- Locks a folding landing leg by dropping into a notch. Two fingers draw it back.
- Datum: the leg's pivot; distances run down the leg.
- Guide: an 8 mm bore in the leg, from 12.7 to 45 mm, closed at the lower end.
- Notch: 6.1 mm wide, floor at 7 mm, mouth at 12 to 12.5 mm.
- Travel: 4.5 mm must free the notch.
- Spring: 5.6 mm outside. It stands on the bore's floor and is 15 mm long when the latch is locked.
- Finger piece: held by an M3 screw that enters from the side at 23 mm, locked.
- Load: about 750 N across the tip in a hard landing.
- Wet grass and dust; 400 a year.

The plunger must slide freely yet take 750 N sideways at its tip, so it needs a long guide and a short nose. It is turned from 303 stainless.

The nose is 5.94 mm, 0.16 mm under the notch. Its tip stands at 8 mm, 1 mm off the notch's floor, so the flanks alone hold the leg. Drawn back 4.5 mm it reaches 12.5 mm and is out. The load acts about 2.1 mm from the nose's root: 750 x 2.1 / 20.6 mm³ = 76 MPa.

A cone leads to the 7.94 mm body, which starts at 13.5 mm and ends at 39 mm. About 25 mm of it guides in the bore, against tipping. At full travel 1.5 mm remains below it.

The spring sits in a 6 mm hole, 9 mm deep, whose floor at 30 mm gives it its 15 mm. This keeps the spring straight and the latch short. A cross hole at 23 mm is tapped M3.

The part in build123d (millimetres):

```python
"""Latch plunger."""

from build123d import *

LEAD_IN = 0.4
PLUNGER_D, PLUNGER_NOSE, PLUNGER_PLAY, PLUNGER_TIP, PLUNGER_NECK, PLUNGER_END = 8, 6, 0.06, 8, 13.5, 39
PLUNGER_BORE, PLUNGER_FLOOR = 6, 30  # the spring's seat
LATCH_AT = 23


def revolved(points):
    """The half section (radius, z) of a turned piece."""
    with BuildSketch(Plane.XZ, mode=Mode.PRIVATE) as section:
        with BuildLine():
            Polyline(*points, close=True)
        make_face()
    return section.sketch


PLUNGER_OUTLINE = [(PLUNGER_NOSE / 2 - 2 * LEAD_IN, -PLUNGER_TIP), ((PLUNGER_NOSE - PLUNGER_PLAY) / 2, -PLUNGER_TIP - 2 * LEAD_IN), ((PLUNGER_NOSE - PLUNGER_PLAY) / 2, 1 - PLUNGER_NECK),
                   ((PLUNGER_D - PLUNGER_PLAY) / 2, -PLUNGER_NECK), ((PLUNGER_D - PLUNGER_PLAY) / 2, LEAD_IN - PLUNGER_END), (PLUNGER_D / 2 - LEAD_IN, -PLUNGER_END)]

with BuildPart() as plunger:
    revolve(revolved([(0, -PLUNGER_TIP), *PLUNGER_OUTLINE, (PLUNGER_BORE / 2, -PLUNGER_END), (PLUNGER_BORE / 2, -PLUNGER_FLOOR), (0, -PLUNGER_FLOOR)]), Axis.Z)
    with Locations(Plane.YZ), Locations((0, -LATCH_AT)):
        Hole(1.5)  # M3

result = plunger.part
```
